This part joins an electric motor to a worm gearbox and holds the worm's near bearing in place. The datum is the gearbox's end face, on the worm axis.

Gearbox side: an 85 mm bore and six M8 threads on 104 mm, the first at 30° from the vertical. The bearing's outer ring, also 85 mm, must be backed 15 mm inside the face. The worm's 45 mm journal passes through and ends 33 mm outside; a 45 x 62 x 8 mm seal runs on it.

Motor side: IEC 100/112 B5, with a 250 mm flange, 180 mm centring, four M12 bolts on 215 mm at 45°, and a 28 x 60 mm shaft. At least 50 mm of that shaft must enter the worm's end.

The bearing pushes outwards with up to 24 kN when the machine jams. Oil must stay in. We build 3,000 a year.

Shaft engagement sets the length. With the motor face 40 mm from the gearbox, the worm's end is 7 mm short of it, so 53 of the shaft's 60 mm go in.

The shape is an open dish in grey iron. It is sand-cast over a core with the motor face down, then turned from both sides. Six 8 mm ribs stiffen its back.

A 15 mm spigot centres the flange with 0.06 mm of play and backs the bearing ring. Its weakest section is under the O-ring groove, between 74 and 80.4 mm diameter: 24,000 N / 776 mm² = 31 MPa. Six M8 screws inside the dish share the thrust at 4 kN each.

The seal sits in a raised boss round the shaft. The rim that meets the motor is 12 mm thick and tapped M12. Two M8 holes take screws that push off a stuck motor.

The model, in FreeCAD:

```python
"""Motor flange."""

import math

import FreeCAD as App
import Part
from FreeCAD import Vector

INPUT_OD = 85
INPUT_SEAL_OD, INPUT_SEAL_W = 62, 8
GROOVE_DEPTH = 2.3
GROOVE_W = 4
STOCK = 2.5
BLEND = 3
SCREW_D = 8
SCREW_CLEAR = 9
SPOT_D = 16
FLANGE_PLAY = 0.06
FLANGE_R, FLANGE_H, FLANGE_T, NECK_R, NECK_H, DISH_R = 125, 40, 12, 60, 7, 96
MOTOR_PCD = 215
MOTOR_RECESS_D = 180
MOTOR_RECESS = 5
MOTOR_BOLT = 12
DISH_RIB_R, DISH_RIB_W = 117, 8
FLANGE_PCD, FLANGE_SPIGOT, FLANGE_BORE, FLANGE_GROOVE_Z, SEAL_BOSS_R, SEAL_BOSS_Z = 104, 15, 74, -6, 39, 18
FLANGE_GRIP = 13
MOTOR_BOLTS, JACKING_HOLES = (MOTOR_PCD / 2, 4, 45), (MOTOR_PCD / 2, 2, 90)
FLANGE_SCREWS = (FLANGE_PCD / 2, 6, 30)


def turned(outline, blends=(), radius=BLEND):
    """A body of revolution about z from (r, z) corners; those listed in blends are rounded."""
    points = [Vector(r, 0, z) for r, z in outline]
    corners = []
    for k, p in enumerate(points):
        if k in blends:
            a = (points[k - 1] - p).normalize()
            b = (points[(k + 1) % len(points)] - p).normalize()
            half = a.getAngle(b) / 2
            reach = radius / math.tan(half)
            middle = (a + b).normalize() * (radius / math.sin(half) - radius)
            corners.append([p + a * reach, p + middle, p + b * reach])
        else:
            corners.append([p])
    edges = []
    for k, corner in enumerate(corners):
        edges.append(Part.LineSegment(corners[k - 1][-1], corner[0]).toShape())
        if len(corner) == 3:
            edges.append(Part.Arc(*corner).toShape())
    return Part.Face(Part.Wire(edges)).revolve(Vector(0, 0, 0), Vector(0, 0, 1), 360)


def polar(shape, radius, count, start=0):
    """Copies of the shape, evenly spaced on a circle about z."""
    moved = shape.translated(Vector(radius, 0, 0))
    return [moved.rotated(Vector(0, 0, 0), Vector(0, 0, 1), start + k * 360 / count) for k in range(count)]


def spigot(d, play, root, tip, groove):
    """The (r, z) corners of a centring spigot that points to -z, from its tip to its root, with an O-ring groove."""
    r, floor = (d - play) / 2, d / 2 - GROOVE_DEPTH
    return [(r - 1, tip), (r, tip + 1), (r, groove - GROOVE_W / 2), (floor, groove - GROOVE_W / 2), (floor, groove + GROOVE_W / 2), (r, groove + GROOVE_W / 2), (r, root)]


def flange_dish():
    """The cast hollow of the motor flange, with its rough bore."""
    face, tip, floor, bore = FLANGE_H + STOCK, -FLANGE_SPIGOT - STOCK, FLANGE_GRIP + 1.5, INPUT_SEAL_OD / 2 - 5
    return turned([(0, face), (0, tip), (FLANGE_BORE / 2 - 2, tip), (FLANGE_BORE / 2 - STOCK, -STOCK), (bore - 1, -STOCK), (bore, SEAL_BOSS_Z + STOCK), (SEAL_BOSS_R, SEAL_BOSS_Z + STOCK),
                   (SEAL_BOSS_R + 1, floor), (NECK_R - 2, floor), (MOTOR_RECESS_D / 2 - 3, FLANGE_H - 8), (MOTOR_RECESS_D / 2 - 2, face)], [7, 8, 9])


def flange_rib():
    """A drafted rib along +x, with a sloping lower side and its long edges rounded."""
    back = FLANGE_H - FLANGE_T
    x0, x1, z0, z1 = NECK_R - 5, DISH_RIB_R + 5, back + 3, NECK_H - 3
    wide = DISH_RIB_W / 2
    narrow = wide - (z0 - z1) * math.tan(math.radians(3))
    section = Part.makePolygon([Vector(x0, -wide, z0), Vector(x0, wide, z0), Vector(x0, narrow, z1),
                                Vector(x0, -narrow, z1), Vector(x0, -wide, z0)])
    rib = Part.Face(section).extrude(Vector(x1 - x0, 0, 0))

    run, rise = DISH_RIB_R - NECK_R, back - NECK_H - 0.5
    low = Vector(NECK_R - run, -DISH_RIB_W, NECK_H + 0.5 - rise)
    high = Vector(DISH_RIB_R + run, -DISH_RIB_W, back + rise)
    below = Part.Face(Part.makePolygon([low, high, Vector(high.x, low.y, low.z), low]))
    rib = rib.cut(below.extrude(Vector(0, 2 * DISH_RIB_W, 0)))
    return rib.makeFillet(1, [e for e in rib.Edges if e.Length > run and e.BoundBox.ZMin < NECK_H])


def flange_casting():
    back, face, tip = FLANGE_H - FLANGE_T, FLANGE_H + STOCK, -FLANGE_SPIGOT - STOCK
    casting = turned([(0, tip), (INPUT_OD / 2 + 2, tip), (INPUT_OD / 2 + STOCK, -STOCK), (NECK_R - 0.3, -STOCK), (NECK_R, NECK_H),
                      (DISH_R, back), (FLANGE_R + 2, back), (FLANGE_R + STOCK, FLANGE_H), (FLANGE_R + 2.3, face), (0, face)], [2, 4, 5])
    casting = casting.fuse(polar(flange_rib(), 0, 6)).removeSplitter()
    return casting.cut(flange_dish())


seal, back = SEAL_BOSS_Z - INPUT_SEAL_W - 1, FLANGE_H - FLANGE_T
flange = flange_casting().common(
    turned([(FLANGE_BORE / 2, -FLANGE_SPIGOT), *spigot(INPUT_OD, FLANGE_PLAY, 0, -FLANGE_SPIGOT, FLANGE_GROOVE_Z), (FLANGE_R - 1, 0),
            (FLANGE_R - 1, back), (FLANGE_R, back + 1), (FLANGE_R, FLANGE_H - 1), (FLANGE_R - 1, FLANGE_H),
            (MOTOR_RECESS_D / 2 + 0.5, FLANGE_H), (MOTOR_RECESS_D / 2, FLANGE_H - 0.5), (MOTOR_RECESS_D / 2, FLANGE_H - MOTOR_RECESS), (SEAL_BOSS_R + 5, FLANGE_H - MOTOR_RECESS),
            (SEAL_BOSS_R + 5, SEAL_BOSS_Z), (INPUT_SEAL_OD / 2 + 0.4, SEAL_BOSS_Z), (INPUT_SEAL_OD / 2, SEAL_BOSS_Z - 1), (INPUT_SEAL_OD / 2, seal),
            (INPUT_SEAL_OD / 2 - 3, seal), (INPUT_SEAL_OD / 2 - 3, 0), (FLANGE_BORE / 2, 0)]))

bottom, depth = Vector(0, 0, -1), FLANGE_H + 2
holes = polar(Part.makeCylinder(MOTOR_BOLT / 2, depth, bottom), *MOTOR_BOLTS)
holes += polar(Part.makeCylinder(SCREW_D / 2, depth, bottom), *JACKING_HOLES)  # for screws that jack the motor off
screw = Part.makeCylinder(SCREW_CLEAR / 2, depth, bottom).fuse(
    Part.makeCylinder(SPOT_D / 2, depth - FLANGE_GRIP, Vector(0, 0, FLANGE_GRIP))).removeSplitter()
holes += polar(screw, *FLANGE_SCREWS)

result = flange.cut(holes).removeSplitter()
Part.show(result)
```
